The last joint of a robot arm turns the tool. Its body hangs on the output disc of the joint before it. Datum: z is the tool's axis, x the axis of the joint before, crossing at 0.

- Output disc: 68 mm across, x 50 to 60, with eight M3 threads round its rim at x 54.8. Peak torque about x: 57 N m. The neighbouring housing starts at x 60 and turns against this one.
- Reducer: 70 mm ring at z -42 to -28, 12 M3 on a 64 mm circle, 56 mm pilot.
- Front bearing: 17 x 26 x 5 mm, from z -16.5.
- Motor laminations: 52 mm, z -7.5 to 5.5.
- Bearing plate: 70 mm, seated at z 10.
- Cap: on a plane through z 30.2, rising 13 degrees toward +x; two M3 screws at x 42, y ±29.
- A 3 mm cable with its plug comes in along x.
- Bands: two plastic rings, 77 mm inside and 80 mm outside, cover the running gaps. One clamps on this housing at z -48 to -40 and reaches down over the tool's flange. The other sits on the neighbouring housing and turns round the collar, from x 50.5.
- 40 a year; damp air, IP54.

Screws along x would have to be reached through the motor, so the housing grips the disc from outside. A collar with a 68 mm bore and a 4 mm wall slips over it, and eight countersunk M3 screws go in radially. At the peak each takes 57 / 0.034 / 8 = 210 N in shear. The collar ends at x 59, 1 mm short of the housing that turns against it.

A barrel of 80 mm holds the stepped bores for reducer, bearing and motor on one axis. Toward the collar the casting broadens above z 8, so that the cap's two screws find metal beside the 70 mm bore.

The cable passes a 28 mm opening inside the collar, then a slot up to the cap.

For 40 a year I choose sand-cast A356: the cores leave the hollow shape, and only bores, seam, collar and the band's seat are milled.

The model, in FreeCAD:

```python
"""Hand housing."""

import math

import FreeCAD as App
import Part
from FreeCAD import Vector

PITCH = {3: 0.5}
CORE = {3: 2.5}
CLEAR = {3: 3.4}
GLUE_GAP = 0.06
FREE_BORE = 0.02
X, Z = Vector(1, 0, 0), Vector(0, 0, 1)


def ring(radius, count, start=0):
    return [(radius * math.cos(a), radius * math.sin(a)) for a in (math.radians(start + 360 * k / count) for k in range(count))]


WRIST_OFFSET = 108
SEAM_SLOPE = 13
BAND_T = 1.5

r, side, tail, tail_r = 40, 50, 37, 6
seam, top, end, paint = 30.2, 46, -48, -40
way, slot = 28, (41, 14)
cap_screws, cap_seat = [(42, -29), (42, 29)], 38
ring_d, ring_z = 70, (-42, -28)
ring_screw, ring_screws = (3, 20), ring(32, 12, 15)
pilot_d, web = 56, (-18, -12)
flange_d, flange_t, radial = 68, 10, (3, 10)
bearing, rotor, stator = (17, 26, 5), (19, 31, 13), (52, 20)
plate_t, plate_d = 4, 70
post_r, post_angle, bolt_angles = 30.5, 45, (28, 140, -140)

WINDING_GAP = 1
BEARING_LIP = 1.5
STUD_L = 6

stator_z = web[1] + WINDING_GAP
stack_bottom = stator_z + stator[1] / 2 - rotor[2] / 2
bearing_bottom = web[0] + BEARING_LIP
plate_z = stator_z + stator[1] + WINDING_GAP
post_spots = [ring(post_r, 1, angle)[0] for angle in (post_angle, 180, -post_angle)]
plate_bolts = [ring(post_r, 1, angle)[0] for angle in bolt_angles]
flange_z = end - flange_t
collar_d = 2 * (r - BAND_T) - 1
collar_l = flange_t - 1
way_x = stator[0] / 2 + 3


def at(z, spots):
    return [Vector(x, y, z) for x, y in spots]


def drill(place, direction, d, depth):
    return Part.makeCylinder(d / 2, depth, place, direction)


def drill_blind(place, direction, d, depth):
    """A hole with the point of its twist drill."""
    point_l = (d / 2 - 0.1) / math.tan(math.radians(118 / 2))
    point = Part.makeCone(d / 2, 0.1, point_l, place + direction * depth, direction)
    return drill(place, direction, d, depth).fuse(point)


def tap(place, direction, d, depth):
    """A blind thread, with the tap drill's hole three pitches deeper."""
    return drill(place, direction, d, depth).fuse(drill(place, direction, CORE[d], depth + 3 * PITCH[d]))


def countersink(place, direction, d, through):
    """For ISO 10642 heads, which lie 0.3 under the face."""
    wide = 2.24 * d + 0.6
    head = Part.makeCone(wide / 2, CLEAR[d] / 2, (wide - CLEAR[d]) / 2, place, direction)
    return drill(place, direction, CLEAR[d], through).fuse(head)


def disc(d, z0, z1, axis=Z):
    return Part.makeCylinder(d / 2, z1 - z0, axis * z0, axis)


def sleeve(bore, d, z0, z1, axis=Z):
    return disc(d, z0, z1, axis).cut(disc(bore, z0, z1, axis))


def d_shape(r, end, tail, corner, z=0.0):
    """The outline of a small cap: a circle drawn out toward the side flange."""
    lean = math.atan2(tail - corner, end - corner) + math.acos((r - corner) / math.hypot(end - corner, tail - corner))

    def spot(x, y, radius, angle, side):
        return Vector(x + radius * math.cos(angle), side * (y + radius * math.sin(angle)), z)

    def rim(angle, side):
        return spot(0, 0, r, angle, side)

    def bend(angle, side):
        return spot(end - corner, tail - corner, corner, angle, side)

    edges = [
        Part.Arc(rim(lean, 1), Vector(-r, 0, z), rim(lean, -1)),
        Part.LineSegment(rim(lean, -1), bend(lean, -1)),
        Part.Arc(bend(lean, -1), bend(lean / 2, -1), bend(0, -1)),
        Part.LineSegment(bend(0, -1), bend(0, 1)),
        Part.Arc(bend(0, 1), bend(lean / 2, 1), bend(lean, 1)),
        Part.LineSegment(bend(lean, 1), rim(lean, 1)),
    ]
    return Part.Face(Part.Wire([edge.toShape() for edge in edges]))


# Where the neighbouring joint's output flange seats in a housing with a collar.
seat = WRIST_OFFSET + flange_z
reach = seat + collar_l

# The casting's outside: the barrel, the side boss blended into it and the rise that carries the cap.
mouth, root = r - 0.2, r - 0.4
barrel = disc(2 * r, end - 20, top + 20)
boss = Part.makeCone(root, root + (mouth - root) * (reach + 20) / reach, reach + 20, Vector(0, 0, 0), X)
rise = d_shape(r - 0.2, side - 0.5, tail, tail_r, 8).extrude(Vector(0, 0, top))
housing = barrel.fuse(boss).fuse(rise)

# Trimmed at the foot, at the collar's mouth and along the sloping seam
slope = math.tan(math.radians(SEAM_SLOPE))
bounds = Part.makePolygon([
    Vector(-2 * r, -2 * r, end),
    Vector(reach, -2 * r, end),
    Vector(reach, -2 * r, seam + reach * slope),
    Vector(-2 * r, -2 * r, seam - 2 * r * slope),
    Vector(-2 * r, -2 * r, end),
])
housing = housing.common(Part.Face(bounds).extrude(Vector(0, 4 * r, 0))).removeSplitter()

# Diameter, bottom and top of each step of the main bore. The stator's laminations stand on a ledge, its winding hangs free.
housing_bores = [
    (ring_d + 1, end, ring_z[1]),
    (pilot_d, ring_z[1], web[0]),
    (bearing[1] - 4, web[0], bearing_bottom),
    (bearing[1] + FREE_BORE, bearing_bottom, web[1]),
    (stator[0] - 2, web[1], stack_bottom),
    (stator[0] + GLUE_GAP, stack_bottom, plate_z),
    (plate_d, plate_z, top),
]
for d, bottom, upper in housing_bores:
    housing = housing.cut(disc(d, bottom, upper))
housing = housing.cut(sleeve(2 * (r - BAND_T), 2 * (r + 1), end, paint))

ring_depth = ring_screw[1] - ring_z[1] + ring_z[0] + 1
# ring_z is negative: the thread takes what the screw has left beyond the ring
ring_depth = ring_screw[1] - (ring_z[1] - ring_z[0]) + 1
for place in at(ring_z[1], ring_screws):
    housing = housing.cut(tap(place, Z, ring_screw[0], ring_depth))
for place in at(plate_z, plate_bolts):
    housing = housing.cut(tap(place, -Z, 3, 7))
for place in at(plate_z, post_spots):
    housing = housing.cut(drill_blind(place, -Z, CLEAR[3], STUD_L - plate_t + 1))  # room for the standoffs' studs

plug = Part.makeBox(slot[0] - way_x, slot[1], top - plate_z + 2, Vector(way_x, -slot[1] / 2, plate_z - 2))
plug = plug.makeFillet(5.2, [e for e in plug.Edges if e.BoundBox.ZLength > 1])
housing = housing.cut(plug)  # the through cable's plug passes here

for place in at(cap_seat, cap_screws):
    housing = housing.cut(drill(place, Z, 9, top - cap_seat))
    housing = housing.cut(tap(place, -Z, 3, 7))
housing = housing.cut(disc(way, way_x, side + 30, X))

# Collar
housing = housing.cut(disc(flange_d, seat, reach, X))
housing = housing.cut(sleeve(collar_d, 2 * r + 2, seat, reach, X))
radial_x = seat + collar_l / 2 + 0.3
for y, z in ring(1, 8, 22.5):
    outward = Vector(0, y, z)
    housing = housing.cut(countersink(X * radial_x + outward * (collar_d / 2), -outward, radial[0], 6))

result = housing.removeSplitter()
Part.show(result)
```
